Each side of the robot's white shell has a large opening, to be filled by a dark, sunken panel. We need 2,000 a year, one shape for both sides.

Heights are from the opening's lower edge, depths outward from the inner frame's face. The opening is 335 mm high. It is 266 mm wide down to a bend 157 mm up and narrows from there to 200 mm at the bottom, with corner radii of 62 mm above, 800 mm at the bend and 34 mm below. The shell is 4 mm thick. Its inside lies 25 mm out at the top, 22.5 mm out at a height of 52 mm, and curves in to 19 mm at the lower edge. Beyond 98 mm either side of the middle it also rounds inward, about upright axes 101.5 mm behind the frame's face, and so lies 5 mm further in where the opening is widest.

The frame has 3.4 mm holes 85 mm either side of the middle, at heights of 57, 167 and 277 mm, reached from inside; the sheet is 2.5 mm thick. The shell is slid on from below after the panel is fitted. Expect knocks from shoes and bags, and no steady load.

With the shell arriving last, the panel can't clip into it. It hangs on the frame instead, and its 9 mm flange lies 0.6 mm behind the shell, so the shell slides past and then hides the edge.

A curved face of this size, 2,000 times a year, suits a mould, and ABS takes the knocks. The wall is 2.5 mm throughout. The flat floor lies 16.5 mm out from the frame, and sides leaning 35 degrees lead from it to the flange, which follows the shell's curve. Those sides stiffen the sheet and let it leave the mould. At the back, the corner between sides and flange is rounded to half the wall.

Six bosses, 14 mm long, reach from the panel's back to the frame. They are cored for 2.9 mm tapping screws driven from inside, so no screw shows. The outline is symmetrical from left to right, so the same piece serves the other side, turned half round.

CAD program (build123d, mm):

```python
"""Side panel, in its place on the robot's left. x = 0 and y = 0 are the robot's middle, and z = 0 is the floor it drives on.

The frame's face is at x = 188.5, and the opening's lower edge at z = 243.
"""

import functools
import math
from build123d import *

BODY_CX, BODY_CY, BODY_R = 87, 98, 131
BODY_BOTTOM, BODY_TOP, TUCK_Z, TUCK = 187, 632, 295, 17
SHELL_WALL, SHELL_DRAFT = 4, 0.5  # the shell's wall, and the lean of its sides in degrees
PANEL_TOP, PANEL_KNEE, PANEL_BOTTOM, PANEL_HALF, PANEL_FOOT_HALF = 578, 400, 243, 133, 100
PANEL_X, PANEL_BEVEL, PANEL_WALL, PANEL_FLANGE, PANEL_GAP = 205, 35, 2.5, 9, 0.6
PANEL_SCREWS = [(y, z) for y in (-85, 85) for z in (300, 410, 520)]
INSIDE_R = 0.5  # inside corners, as a share of the wall
SIDE_X = 188.5


def tan(degrees):
    return math.tan(math.radians(degrees))


def along(x):
    """The y-z plane at x."""
    return Plane.YZ.offset(x)


def swept_round(profile, cx, cy):
    """The solid that a profile (radius, height) gives when it runs round the four corner centres."""
    span = profile.bounding_box()
    with BuildPart() as body:
        corner = (Plane.XZ * profile).moved(Pos(cx, cy))
        revolve(corner, Axis((cx, cy, 0), (0, 0, 1)), 90)
        extrude(corner, cy, dir=(0, -1, 0))
        extrude((Plane.YZ * profile).moved(Pos(0, cy)), cx, dir=(1, 0, 0))
        with Locations((0, 0, span.min.Y)):
            Box(cx, cy, span.size.Y, align=Align.MIN)
        mirror(about=Plane.YZ)
        mirror(about=Plane.XZ)
    return body.part


def body_radius(z):
    return BODY_R - (BODY_TOP - z) * tan(SHELL_DRAFT)


@functools.cache
def body_form(inset=0.0):
    """The cargo body, so far under its skin."""
    top, knee = (BODY_R - inset, BODY_TOP), (body_radius(TUCK_Z) - inset, TUCK_Z)
    foot = (BODY_R - TUCK - 0.8 * inset, BODY_BOTTOM + inset)
    with BuildSketch() as profile:
        with BuildLine():
            wall = Line(top, knee)
            TangentArc(knee, foot, tangent=wall % 1)
            Polyline(foot, (0, foot[1]), (0, BODY_TOP), top)
        make_face()
        fillet(profile.vertices().sort_by_distance(foot)[0], max(7 - inset, 2))
    return swept_round(profile.sketch, BODY_CX, BODY_CY)


def panel_outline(grow=0.0):
    """The side opening, in y and z."""
    with BuildSketch() as outline:
        half = [(PANEL_FOOT_HALF, PANEL_BOTTOM), (PANEL_HALF, PANEL_KNEE), (PANEL_HALF, PANEL_TOP)]
        Polygon(*half, *((-y, z) for y, z in half[::-1]), align=None)
        for z, radius in ((PANEL_TOP, 62), (PANEL_BOTTOM, 34), (PANEL_KNEE, 800)):
            fillet(outline.vertices().filter_by_position(Axis.Y, z - 0.1, z + 0.1), radius)
        if grow:
            offset(amount=grow)
    return outline.sketch


def screw_bosses(plane, length, places):
    """Cored bosses for 2.9 tapping screws on the part being built, from the plane against its normal."""
    for place in places:
        root = Plane(plane.from_local_coords(tuple(place)), z_dir=-plane.z_dir)
        add(Solid.make_cone(3.05, 2.9, length, root))
        add(Solid.make_cone(1.08, 1.22, length, root), mode=Mode.SUBTRACT)


@functools.cache
def panel_form(inset=0.0):
    """What lies behind the panel's face, or behind its back: the inside of the shell less the dish."""
    floor = panel_outline(-8 + inset * tan(45 - PANEL_BEVEL / 2))
    with BuildPart() as dish:
        extrude(along(PANEL_X - inset) * floor, 16, taper=-PANEL_BEVEL)
        fillet(dish.faces().sort_by(Axis.X)[0].edges(), 3 + inset)
    skin = body_form(SHELL_WALL + PANEL_GAP + inset)
    with BuildPart() as form:
        add(skin)
        add(dish.part, mode=Mode.SUBTRACT)
        # At the back, the dish runs round into the flange
        if inset:
            fillet(new_edges(skin, dish.part, combined=form.part), INSIDE_R * inset)
    return form.part


with BuildPart() as panel:
    extrude(along(BODY_CX + BODY_R - 40) * panel_outline(PANEL_FLANGE), 40, taper=0.5)
    add(panel_form(), mode=Mode.INTERSECT)
    add(panel_form(PANEL_WALL), mode=Mode.SUBTRACT)
    # Bosses reach to the side frame
    screw_bosses(along(PANEL_X - PANEL_WALL), PANEL_X - PANEL_WALL - SIDE_X, PANEL_SCREWS)

result = panel.part
```
